A horizontal carbon cross bar, 12 mm outside, ties together the legs of a drone's landing gear, and this fitting joins its end to a leg of 18 mm carbon tube that passes right through, 20° off square to the bar. With the crossing of the two axes as datum, the bar's end stops 14.9 mm short of it; a hard landing makes the bar pull with about 350 N, and the load it carries pushes up to 150 N down along the leg. The bar stays in for good, but a dealer must be able to free the leg and slide it out with a hand tool; it works in rain and dirt, and 400 a year are needed.

One joint is permanent and the other must open, so the bar is bonded and the leg is pinched. The body is turned from 23 mm of 6061-T6, then bored, slit and drilled on a mill.

The bar's socket is 19 mm deep and 12.1 mm wide. That gives about 720 mm² of glue, so 350 N is under 0.5 MPa. About 3 mm of metal remains between this socket and the slanting leg hole.

The leg hole is 18 mm, with up to 2.5 mm of wall at its sides. A 1 mm slit opens it on the outboard side, and an M3 screw 12.6 mm out from the crossing draws the two jaws together. The screw lies beyond the leg, so it both grips the tube and stops the jaws from spreading when the bar pulls. The outer end is cut parallel to the leg, and the inner end tapers down to the bar.

The model, in CadQuery:

```python
"""Bar eye. z runs outward along the cross bar; the leg crosses it at the origin. It pinches the leg, so that the gear of one side can be drawn off."""

import math
import cadquery as cq

BOND = 0.1  # on diameter, in every bonded socket; the carbon tubes are sold ground to h9
CLEAR = {3: 3.4, 4: 4.5, 5: 5.5}
PITCH = {3: 0.5, 4: 0.7, 5: 0.8, 6: 1}
LEAD_IN = 0.5
EYE_THREAD = 6.5
SLIT = 1
LEG_D = 18
LEG_LEAN = 20
SKID_X = 376
SKID_Z = 14
TEE_D = 23
BAR_D = 12
BAR_Z = 506
BAR_L = 364
EYE_OUT, EYE_IN, EYE_TAPER, EYE_FACE = 17, -34, 3, 15.5
EYE_SCREW_Z, EYE_SCREW_SEAT, EYE_SEAT_D = 12.6, 7, 6
LEAN = math.radians(LEG_LEAN)
EYE_X = SKID_X - (BAR_Z - SKID_Z) * math.tan(LEAN)


def turned(profile):
    """A solid of revolution about z, from its half section (radius, z)."""
    return cq.Workplane("XZ").polyline(profile).close().revolve(360, (0, 0, 0), (0, 1, 0))


def socket_bore(d, depth):
    """What a bore takes away: its mouth is at the origin, with a lead-in, and it runs along -z."""
    return turned([(0, 0), (d / 2 + LEAD_IN, 0), (d / 2, -LEAD_IN), (d / 2, -depth), (0, -depth)])


def blind_thread(d, depth):
    """What a blind tapped hole takes away, along -z: the thread, the core drilled three pitches on, and the drill's point."""
    core, end = (d - PITCH[d]) / 2, depth + 3 * PITCH[d]
    return turned([(0, 0), (d / 2, 0), (d / 2, -depth), (core, -depth), (core, -end), (0, -end - 0.6 * core)])


EYE_SEAT = BAR_L / 2 - EYE_X

r = TEE_D / 2
along_leg = (math.cos(LEAN), 0, math.sin(LEAN))
across_leg = (-math.sin(LEAN), 0, math.cos(LEAN))

bore = socket_bore(BAR_D + BOND, EYE_SEAT - EYE_IN).rotate((0, 0, 0), (1, 0, 0), 180).translate((0, 0, EYE_IN))
leg = (
    cq.Workplane(cq.Plane(origin=(0, 0, 0), xDir=(0, 1, 0), normal=along_leg))
    .circle(LEG_D / 2)
    .extrude(TEE_D, both=True)
)
beyond_face = (
    cq.Workplane(cq.Plane(origin=(0, 0, 0), xDir=along_leg, normal=across_leg))
    .workplane(offset=EYE_FACE)
    .rect(2 * TEE_D, 2 * TEE_D)
    .extrude(TEE_D)
)
slit = cq.Workplane("XY").box(2 * TEE_D, SLIT, EYE_OUT, centered=(True, True, False))

thread = blind_thread(3, EYE_THREAD).rotate((0, 0, 0), (1, 0, 0), 90).translate((0, 0, EYE_SCREW_Z))
screw = cq.Workplane("XZ", origin=(0, 0, EYE_SCREW_Z))
clearance = screw.circle(CLEAR[3] / 2).extrude(TEE_D)
seat = screw.workplane(offset=EYE_SCREW_SEAT).circle(EYE_SEAT_D / 2).extrude(TEE_D)

eye = (
    turned([(0, EYE_IN), (r - EYE_TAPER, EYE_IN), (r, EYE_IN + EYE_TAPER), (r, EYE_OUT - 1), (r - 1, EYE_OUT), (0, EYE_OUT)])
    .cut(bore)
    .cut(leg)
    .cut(beyond_face)
    .cut(slit)
    .cut(thread)
    .cut(clearance)
    .cut(seat)
)

result = eye
```
